Design the pinion that turns a lift crank at half its own speed. It sits on a 25 mm shaft with an 8 x 7 x 32 key, its end against a ball bearing's inner ring that is 33.6 mm across, and meshes with a 38-tooth gear of module 2.5 and 20 degrees, 71.25 mm away, whose teeth lie 2 to 24 mm from that ring's face. The teeth carry 2.8 kN in service, in both directions and greased, and 15 kN if one crank jams the drive. The pinion must not wander along the shaft.

Half speed against 38 teeth means 19 teeth, 47.5 mm on the pitch circle. They are hobbed in 16MnCr5 and case-hardened about 0.5 mm deep.

The face is 22 mm wide, like its mate. By Lewis, 2.8 kN / (22 × 2.5 × 0.314) gives about 160 MPa at the root. A jam gives about 870 MPa, which only a hardened tooth might stand, and that must be tested.

A 31 mm nose bears on the bearing's inner ring and stays off its seal. The keyway breaks through this nose, which does no harm, since it only takes thrust.

On the other side a 40 mm hub, 14 mm long, gives the key its length. It is smaller than the 41.25 mm root circle, so the hob runs out freely. An M6 set screw in it, a quarter turn from the key, stops the pinion from wandering. The hub stays soft for that thread. The bore is ground after hardening.

The part in FreeCAD (millimetres):

```python
"""Pinion."""

from math import acos, cos, degrees, pi, radians, sin, tan
import FreeCAD as App
import Part
from FreeCAD import Vector

EDGE = 0.5  # lead-in chamfer of turned pieces
SHAFT_D = 25
KEY_W = 8
KEYWAY_DEEP = 3.3
MODULE = 2.5
BACKLASH = 0.15
GEAR_W = 22
PINION_TEETH = 19
CRANK_SPACER = 2
PINION_HUB_D = 40
PINION_HUB_L = 14
PINION_NOSE_D = 31  # the keyway breaks clean through it
Y = Vector(0, 1, 0)
Z = Vector(0, 0, 1)
BOTH = (-1, 1)


def polar(r, angle):
    return Vector(r * cos(radians(angle)), r * sin(radians(angle)), 0)


def section_of(points):
    """A half section (r, z), ready to be revolved about Z."""
    corners = [Vector(r, 0, z) for r, z in points]
    return Part.Face(Part.makePolygon(corners + corners[:1]))


def involute(teeth):
    """Spur gear, 20 degrees, with a tooth on +x."""
    pitch_r = MODULE * teeth / 2
    base, tip, root = pitch_r * cos(radians(20)), pitch_r + MODULE, pitch_r - 1.25 * MODULE

    def half(r):
        roll = acos(min(base / r, 1))
        return degrees((pi * MODULE / 2 - BACKLASH) / 2 / pitch_r + tan(radians(20)) - radians(20) - tan(roll) + roll)

    start = root + 0.45 * MODULE
    flank = [(r, half(r)) for r in (start + (tip - start) * k / 4 for k in range(5))]
    foot = min(half(start) + degrees(0.42 * MODULE / root), 180 / teeth - 0.1)
    blend = (root + 0.12 * MODULE, half(start) + degrees(0.15 * MODULE / root))
    edges = []
    for at in (k * 360 / teeth for k in range(teeth)):
        for s in BOTH:
            edges.append(Part.Arc(polar(root, at + s * foot), polar(blend[0], at + s * blend[1]), polar(start, at + s * flank[0][1])).toShape())
            spline = Part.BSplineCurve()
            spline.interpolate([polar(r, at + s * a) for r, a in flank])
            edges.append(spline.toShape())
        edges.append(Part.Arc(polar(tip, at - flank[-1][1]), polar(tip, at), polar(tip, at + flank[-1][1])).toShape())
        edges.append(Part.LineSegment(polar(root, at + foot), polar(root, at + 360 / teeth - foot)).toShape())
    return Part.Face(Part.Wire(Part.sortEdges(edges)[0]))


def keyway(length, d=SHAFT_D):
    """Only the keyway of a hub's bore, toward +x."""
    return Part.makeBox(d / 2 + KEYWAY_DEEP, KEY_W, length, Vector(0, -KEY_W / 2, 0))


PINION_L = CRANK_SPACER + GEAR_W + PINION_HUB_L


def make_pinion():
    """Its nose, at z = 0, bears on the bearing's inner ring."""
    gear = involute(PINION_TEETH).extrude(Z * GEAR_W)
    gear.translate(Z * CRANK_SPACER)

    nose_r, hub_r, bore_r = PINION_NOSE_D / 2, PINION_HUB_D / 2, SHAFT_D / 2
    hub = section_of([
        (0, 0),
        (nose_r - EDGE, 0),
        (nose_r, EDGE),
        (nose_r, CRANK_SPACER + 1),
        (hub_r, CRANK_SPACER + 1),
        (hub_r, PINION_L - EDGE),
        (hub_r - EDGE, PINION_L),
        (0, PINION_L),
    ]).revolve(Vector(0, 0, 0), Z, 360)
    part = gear.fuse(hub).removeSplitter()

    bore = section_of([
        (0, 0),
        (bore_r + EDGE, 0),
        (bore_r, EDGE),
        (bore_r, PINION_L - EDGE),
        (bore_r + EDGE, PINION_L),
        (0, PINION_L),
    ]).revolve(Vector(0, 0, 0), Z, 360)
    part = part.cut(bore)
    part = part.cut(keyway(PINION_L))
    part = part.cut(Part.makeCylinder(6 / 2, PINION_HUB_D, Vector(0, 0, PINION_L - PINION_HUB_L / 2), Y))
    return part


result = make_pinion()
Part.show(result)
```
